- Joins a rubber bellows, which comes from a robot vacuum's moving brush unit, to the dust bin's inlet.
- Datum: middle of the bin's inlet, 45 × 13 mm with 2.5 mm corners.
- Mounts in an upright wall 2.5 mm thick, in a slot that is open below, 58.8 mm wide at its foot and 58.3 mm at its top, and ends 11.9 mm above the datum. A ledge closes it 13.7 mm below.
- The bin's face stands 2 mm behind the wall. A foam gasket, 53 × 21 × 3 mm, goes between.
- Ahead, the bellows' collar is stretched over a 48 × 16 mm mouth with 4 mm corners. It is 3.5 mm long and hooks behind an edge 0.8 mm high.
- 7 kPa of suction draws the bellows, and what holds it, forward with about 8 N.
- No screws can be reached here.
- 300,000 a year; moulds may have three slides.

With no access for screws, the frame slides up into the slot from below and the ledge keeps it there. It is a 2 mm plate, 58 mm wide, with 0.4 mm free on each side at the slot's foot and 0.15 mm at its top, moulded in PC-ABS.

Six lugs grip the wall, three on each edge. The suction and the squeezed gasket both push the frame forward, so four lugs lie behind the wall and only two ahead. At 2 N each from the suction, a lug 4 mm high and 1.4 mm thick is bent with about 5 MPa. They sit at different heights, so no lug hides another and the mould's halves can step round them.

A 48 × 16 mm spigot stands 3.7 mm ahead of the plate, with a 0.8 mm bead round its mouth. The bead slopes in front, to let the collar on, and is square behind, to hold it. The neck behind the bead takes two slides. The passage matches the bin's inlet, which leaves a 1.5 mm wall.

CAD program (build123d, mm):

```python
"""Bellows frame. It slides up into the upright wall; it carries the bellows ahead, and behind the gasket for the bin.
The origin is the robot's, with the front at -y and z up; the datum, on the bin's face, lies at x -4, y 27.4, z 34.5."""

from build123d import *

DRAFT = 1
SIDES = (1, -1)  # left, right
DECK_LOW = 21
SPOUT_X = -4
SPOUT = (48, 16)
INLET, INLET_R, INLET_Z, INLET_PLATE, INLET_Y, SPIGOT_Y = (45, 13), 2.5, 34.5, (58, 23.6), (23.2, 25.2), 19.5  # the bellows' frame, halfway up the travel of the brush unit's mouth
BEAD, BEAD_L = 0.8, 1.2  # round the spigot's mouth: height, and length along the spigot
ORIGIN = (0, 0)
ALONG_Y = Plane.XZ  # sketch x is x, sketch y is z, and it rises along -y


def outline(*corners, r=0):
    """A polygon; each corner is rounded by its third number, or by r."""
    with BuildSketch() as sketch:
        Polygon(*[c[:2] for c in corners], align=None)
        for corner in corners:
            if radius := corner[2] if len(corner) > 2 else r:
                fillet(sketch.vertices().sort_by_distance((*corner[:2], 0))[0], radius)
    return sketch.face()


def span(x0, x1, y0, y1, r=0):
    (x0, x1), (y0, y1) = sorted((x0, x1)), sorted((y0, y1))
    return outline((x0, y0), (x1, y0), (x1, y1), (x0, y1), r=r)


def panel(w, h, at=ORIGIN, r=0):
    return span(at[0] - w / 2, at[0] + w / 2, at[1] - h / 2, at[1] + h / 2, r)


def prism(face, z0, z1, draft=DRAFT, plane=Plane.XY):
    """The sketch at z0, extruded to z1; it narrows on the way by the draft."""
    way = Vector(0, 0, z1 - z0)
    solid = Solid.extrude(face.moved(Pos(0, 0, z0)), way)
    if draft:
        flanks = [f for f in solid.faces() if f.bounding_box().size.Z > abs(z1 - z0) / 2]
        solid = solid.draft(flanks, Plane(origin=(0, 0, z0), z_dir=way), draft)
    return solid.moved(plane.location)


def pad(face, z0, z1, draft=DRAFT, plane=Plane.XY, mode=Mode.ADD):
    add([prism(f, z0, z1, draft, plane) for f in (face if isinstance(face, list) else [face])], mode=mode)


def pocket(face, z0, z1, draft=DRAFT, plane=Plane.XY):
    pad(face, z0, z1, draft, plane, Mode.SUBTRACT)


def bead(mouth, z, way):
    """The bellows' collar goes on over its slope and hooks behind it. The mouth faces +y (1) or -y (-1)."""
    crest, slope = panel(SPOUT[0] + 2 * BEAD, SPOUT[1] + 2 * BEAD, (SPOUT_X, z), 4 + BEAD), way * BEAD - mouth
    return prism(crest, way * BEAD_L - mouth, slope, 0, ALONG_Y).fuse(prism(crest, slope, -mouth, 35, ALONG_Y))


def frame_lugs():
    """The lugs that grip the upright wall, in turn behind and ahead of it: (edge x, side, face y, way, height)."""
    front, rear = INLET_Y
    return [(SPOUT_X + s * INLET_PLATE[0] / 2, s, y, way, INLET_Z + z) for s in SIDES for y, way, z in ((rear + 0.3, 1, -7), (front - 0.5, -1, 0), (rear + 0.3, 1, 7))]


(w, h), (front, rear), middle = INLET_PLATE, INLET_Y, (SPOUT_X, INLET_Z)
with BuildPart() as frame:
    pad(span(SPOUT_X - w / 2, SPOUT_X + w / 2, DECK_LOW - 0.1, INLET_Z + h / 2, 1), -rear, -front, 0, ALONG_Y)
    pad(panel(*SPOUT, middle, 4), -front, -SPIGOT_Y, DRAFT, ALONG_Y)
    add(bead(SPIGOT_Y, INLET_Z, -1))
    pocket(panel(*INLET, middle, INLET_R), -rear, -SPIGOT_Y, DRAFT, ALONG_Y)
    for x, s, y, way, z in frame_lugs():
        pad([span(x - s * 1.6, x, y - way, y + way * 1.4), span(x - s, x + s * 3.4, y, y + way * 1.4)], z - 2, z + 2, 0)

result = frame.part
```
